The plastic body of a field robot rests on four rubber mounts, and at the two front ones its underside is too steep to bolt to. This piece fills the space; we need 100 a year. With the datum at the centre of the mount's top, the inside of the 3 mm ASA body passes 53 mm above it and rises toward the rear at 59°. The mount is 25 mm in diameter, with an M6 stud that stands up 18 mm. A tyre runs 32 mm outboard of the axis and a splash wall stands 35 mm inboard. Allow 50 N in any direction for jolts and handling. The body comes off for service with the mount still on it, so the stud must stay tight. It gets spray and heat from the sun.

This is a block with one sloping face, bonded to the body on top and screwed to the mount below. At 100 a year printing needs no tool, and ASA takes the same solvent bond as the body.

The plan is 32 x 32 mm with 5 mm corners. It covers the 25 mm mount and leaves 16 mm to the tyre. The top is cut to the body's inner face, up to a height of 72 mm. The bonded slope is about 17 cm², so 50 N loads it with some 0.03 N/mm² on average. Fore and aft at the sole, the 50 N acts 49 mm below the middle of the bond and bends it too: 50 x 49 / (32 x 53² / 6) adds 0.16 N/mm². The edge then bears about 0.2 N/mm², still little for a solvent bond in ASA, which holds several N/mm².

A thread cut in plastic would creep and let the stud work loose. The sole therefore has an 8 mm hole for an M6 brass insert, 12 mm long and melted in. The usual M6 insert takes 8 mm; a 7 mm hole would be 1 mm too small, and the insert would push the surplus plastic into the stud's way or out at the sole, where the mount must seat. The hole is 21 mm deep, so the 18 mm stud does not bottom before the mount seats. Undoing the bolt under the mount turns the stud the way it loosens, so the stud also takes a thread locker, of a kind that does not crack ASA.

The part in build123d (millimetres):

```python
"""Front foot."""

import functools
import math
from build123d import *

SHELL_WALL = 3
DRAFT = 3
RIM_Z = 235
FORM_Z = RIM_Z - 30  # foot of the forming tool
BODY_W, APRON_Y, APRON_BOW, APRON_Z, FENDER_Z = 850, -224, 900, 244, 415
FENDER_REAR, FENDER_EDGE, FENDER_CORNER = 285, 8, 20
FENDER_LINE = [(-260, APRON_Z, 0), (-138, APRON_Z, 30), (-35, FENDER_Z, 100), (85, FENDER_Z, 130), (330, 262, 0)]  # y, z, radius
MOUNT_X = 290
MOUNT_YS = (-112, 215)
FOOT_W = 32
FOOT_HS = (72, 107)
SOLE_Z = 228
ON_FLOOR = (Align.CENTER, Align.CENTER, Align.MIN)
CUT = Mode.SUBTRACT


def sin(degrees):
    return math.sin(math.radians(degrees))


def tan(degrees):
    return math.tan(math.radians(degrees))


def disc(d, z0, z1, mode=Mode.ADD, spots=((0, 0),)):
    with Locations(*[(x, y, z0) for x, y in spots]):
        Cylinder(d / 2, z1 - z0, align=ON_FLOOR, mode=mode)


def rounded(w, l, r, z=0):
    with BuildSketch(Plane.XY.offset(z)) as sketch:
        RectangleRounded(w, l, r)
    return sketch.sketch


def rounded_line(corners, inset=0):
    """A line through corners (u, v, radius), moved to its right by inset, with its two ends."""
    points = [Vector(u, v) for u, v, _ in corners]
    ways = [(b - a).normalized() for a, b in zip(points, points[1:])]
    right = [Vector(w.Y, -w.X) * inset for w in ways]
    with BuildLine() as line:
        last = points[0] + right[0]
        for k in range(1, len(points) - 1):
            reach = corners[k][2] * tan(ways[k - 1].get_angle(ways[k]) / 2)
            start, end = points[k] - ways[k - 1] * reach + right[k - 1], points[k] + ways[k] * reach + right[k]
            if (start - last).length > 1e-6:
                Line(last, start)
            TangentArc(start, end, tangent=ways[k - 1])
            last = end
        if (points[-1] + right[-1] - last).length > 1e-6:
            Line(last, points[-1] + right[-1])
    return line.wire(), points[0] + right[0], points[-1] + right[-1]


def shoulder_edges(form):
    """The edges where a form's drafted walls meet its top."""
    walls = [f for f in form.faces() if abs(f.normal_at().Z - sin(DRAFT)) < 1e-3]
    tops = [e for f in form.faces() if f not in walls and f.center().Z > FORM_Z + 1 for e in f.edges()]
    return [e for f in walls for e in f.edges() if e in tops]


@functools.cache
def fender_form(inset):
    spread = (RIM_Z - FORM_Z) * tan(DRAFT) - inset
    line, first, last = rounded_line(FENDER_LINE, inset)
    with BuildPart() as form:
        with BuildSketch(Plane.XY.offset(FORM_Z)) as plan:
            with Locations((0, APRON_Y + APRON_BOW)):
                Circle(APRON_BOW + spread)
            with Locations((0, FENDER_REAR + spread)):
                Rectangle(BODY_W + 2 * spread, APRON_BOW, align=(Align.CENTER, Align.MAX), mode=Mode.INTERSECT)
            fillet(plan.vertices(), FENDER_CORNER + spread)
        extrude(amount=FENDER_Z - FORM_Z + 10, taper=DRAFT)
        with BuildSketch(Plane.YZ):
            with BuildLine():
                add(line)
                Polyline(last, (last.X, FORM_Z), (first.X, FORM_Z), first)
            make_face()
        extrude(amount=BODY_W, both=True, mode=Mode.INTERSECT)
        fillet(shoulder_edges(form.part), FENDER_EDGE - inset)
    return form.part


y = MOUNT_YS[0]
high = FOOT_HS[0]

with BuildPart() as foot:
    extrude(rounded(FOOT_W, FOOT_W, 5), high)
    add(Pos(-MOUNT_X, -y, -SOLE_Z) * fender_form(SHELL_WALL), mode=Mode.INTERSECT)
    disc(8, 0, 21, CUT)  # for an M6 brass insert, melted in

result = foot.part
```
